Two of these blades make one clockwise propeller (seen from above) on an inspection drone, and each must swing freely about its own pivot so that it can fold. The pivot is a 6 mm shoulder screw 15 mm from the rotor's axis, the twin's pivot lies 15 mm to the other side, and between hub and top plate there is 6.5 mm, of which two washers of 12 mm diameter take 0.5 mm below and 0.8 mm above. The pair should lift 15 N at about 4,300 rpm and 30 N for short times; at 6,500 rpm a blade pulls outward with about 850 N. Neighbouring rotors stand 455 mm apart, and 40,000 blades are needed a year.

A twisted wing in this number is a moulding job. PA6-GF30 is stiff and tough, and the tool parts along the blade's twisted middle, with the gate at the root, away from the working edges.

The tip lies 216 mm from the rotor's axis, so neighbouring discs pass at least 22 mm apart. From 78 mm outward the twist follows a pitch of about 155 mm a turn, with 8.5° at 150 mm from the pivot; further in it is flatter, and the 19° at 50 mm make 141 mm. The chord is widest, 42 mm, at 78 mm and narrows to 10 mm at the tip; thickness falls from 4.5 to 1.3 mm. Edges are 0.8 mm blunt, so that they fill.

The eye is 16 mm across and 5.2 mm thick, just what the washers leave, with a 6.2 mm bore that turns freely. The weakest section is the neck beside it, about 39 mm²: 850 N gives 22 MPa. Lift bends it too. At full speed a blade's 17 N, 140 mm out from the pivot, make 2.4 N m, which the outward pull (88 N m per radian) balances once the blade has risen by 0.027 rad. With a bending stiffness of about 400,000 N mm² near the root, that flexing puts 0.027 × √(850 × 400,000) = 500 N mm on the neck, and its section modulus of 20 mm³ makes this 25 MPa more. The 47 MPa together are under half of the 110 MPa or so at which moist PA6-GF30 breaks. Blades are paired by weight moment.

The part in CadQuery (millimetres):

```python
"""Propeller blade CW.

The origin lies on the blade's pivot, at half the eye's height; x points to the tip, z up.
The rotor's axis is at x = -15.
"""

import math
import cadquery as cq


def tan(degrees):
    return math.tan(math.radians(degrees))


BLADE_ROWS = [(5, 11, 4.4, 5.5, 0), (15, 15, 4.5, 7.5, 3), (30, 28, 4.2, 12, 13), (50, 40, 3.6, 16, 19), (78, 42, 3.2, 16.5, 15),
              (112, 36, 2.7, 14, 11), (150, 28, 2.1, 11, 8.5), (182, 19, 1.7, 7, 7), (201, 10, 1.3, 2, 6.5)]
BLADE_EDGE, BLADE_CAMBER = 0.8, 0.04  # blunt edges
EYE_D = 16
EYE_T = 5.2
PIVOT_D = 6

BLADE_GATE = ((-EYE_D / 2 - 0.1, 0, 0), 2.4, 2)


def eye(d, height, draft):
    """A round boss that narrows by its draft, up and down from its middle."""
    end = d / 2 - height / 2 * tan(draft)
    return (
        cq.Workplane("XZ")
        .polyline([(0, -height / 2), (end, -height / 2), (d / 2, 0), (end, height / 2), (0, height / 2)])
        .close()
        .revolve(360, (0, 0), (0, 1))
    )


def gate_flat(point, width, depth):
    return cq.Workplane(origin=point).box(1.2, width + 0.4, depth + 0.1, centered=(False, True, False))


def blade_skin(row, side):
    """Points of a section from leading to trailing edge: its back (1), its face (-1) or its middle (0)."""
    x, chord, thickness, lead, angle = row
    fullness = [(0, 0), (0.06, 0.5), (0.16, 0.85), (0.32, 1), (0.55, 0.85), (0.8, 0.45), (1, 0)]
    camber = BLADE_CAMBER * chord * min(angle / 6, 1)
    return [(x, lead - s * chord, (lead - s * chord) * tan(angle) + 4 * camber * s * (1 - s) + side * (BLADE_EDGE + full * (thickness - BLADE_EDGE)) / 2) for s, full in fullness]


def blade_section(row):
    back, face = ([p[1:] for p in blade_skin(row, side)] for side in (1, -1))
    return (
        cq.Workplane("YZ", origin=(row[0], 0, 0))
        .spline(back)
        .lineTo(*face[-1])
        .spline(face[::-1])
        .close()
        .val()
    )


def make_blade_ccw():
    # a propeller's two blades are paired by their moment to 3 g mm
    return (
        cq.Workplane(obj=cq.Solid.makeLoft([blade_section(row) for row in BLADE_ROWS]))
        .union(eye(EYE_D, EYE_T, 3))
        .union(gate_flat(*BLADE_GATE))
        .cut(cq.Workplane().circle(PIVOT_D / 2 + 0.1).extrude(EYE_T / 2, both=True))
    )


result = make_blade_ccw().mirror("XZ")
```
